Four photocells on a small board tell a robot which way to turn its solar panel. They need something that casts a shadow, so that each cell's light changes as soon as the aim is off. With the sun dead ahead all four must read the same, and no cell may be fully lit or fully dark.

Datum: the shade's axis on the board's top. The cells are centred 5.5 mm from it both ways, one in each quarter. The board is 1.6 mm thick, with 2.4 mm holes on the axis and 8 mm behind it, and can be reached from below. The edge of the solar panel's plate is 17.5 mm in front of the axis.

The part must be opaque and keep its angle on the board. It carries no load beyond its own weight. It works behind windows, in full sun. Yearly need: 10.

Two crossed walls, 22 mm long, 1.5 mm thick and 18 mm high, part the four cells, so light from one side darkens the far ones. Walls alone would leave every cell fully lit on aim, and a small error would hardly show. A cap, 11 mm square, therefore sits on top. Its corners stand right above the cells' middles and shade a quarter of each. Any error now moves the shadow's edge across the cells, by 18 mm × tan 1° = 0.3 mm for each degree.

The cap overhangs thin walls on all sides. Powder printing in PA12 builds that without supports, and ten a year don't justify a mould. The part is black.

A 5.5 mm boss on the axis takes a tapping screw from below, in a 1.7 mm pilot hole. A 2.1 mm peg drops into the second hole and keeps the cross square to the cells. It is 1.6 mm long, flush with the board's underside.

The model, in CadQuery:

```python
"""Sun shade."""

import cadquery as cq

M2_CLEAR = 2.4
PRINT_PLAY, PEG_D = 0.3, 3
PILOT_22 = 1.7
PCB = 1.6
SHADE_L = 22
SHADE_H = 18
SHADE_T = 1.5
SHADE_BOSS_D = 5.5
SHADE_PEG_Y = 8
SUN_CELL_AT = 5.5  #: on aim each is a quarter shaded, so any error shows

wall = cq.Workplane("XY").slot2D(SHADE_L, SHADE_T).extrude(SHADE_H)
cross_wall = cq.Workplane("XY").slot2D(SHADE_L, SHADE_T, 90).extrude(SHADE_H)
boss = cq.Workplane("XY").circle(SHADE_BOSS_D / 2).extrude(SHADE_H)
peg = cq.Workplane("XY").center(0, SHADE_PEG_Y).circle(PEG_D / 2).extrude(SHADE_H)
cap = cq.Workplane("XY", origin=(0, 0, SHADE_H - SHADE_T)).box(
    2 * SUN_CELL_AT, 2 * SUN_CELL_AT, SHADE_T, centered=(True, True, False)
)  # the cap
pin = (
    cq.Workplane("XY", origin=(0, SHADE_PEG_Y, -PCB))
    .circle((M2_CLEAR - PRINT_PLAY) / 2)
    .extrude(PCB)
    .faces("<Z")
    .edges()
    .chamfer(0.3)
)
pilot = cq.Workplane("XY").circle(PILOT_22 / 2).extrude(6.5)

shade = wall.union(cross_wall).union(boss).union(peg).union(cap).union(pin).cut(pilot)

result = shade
```
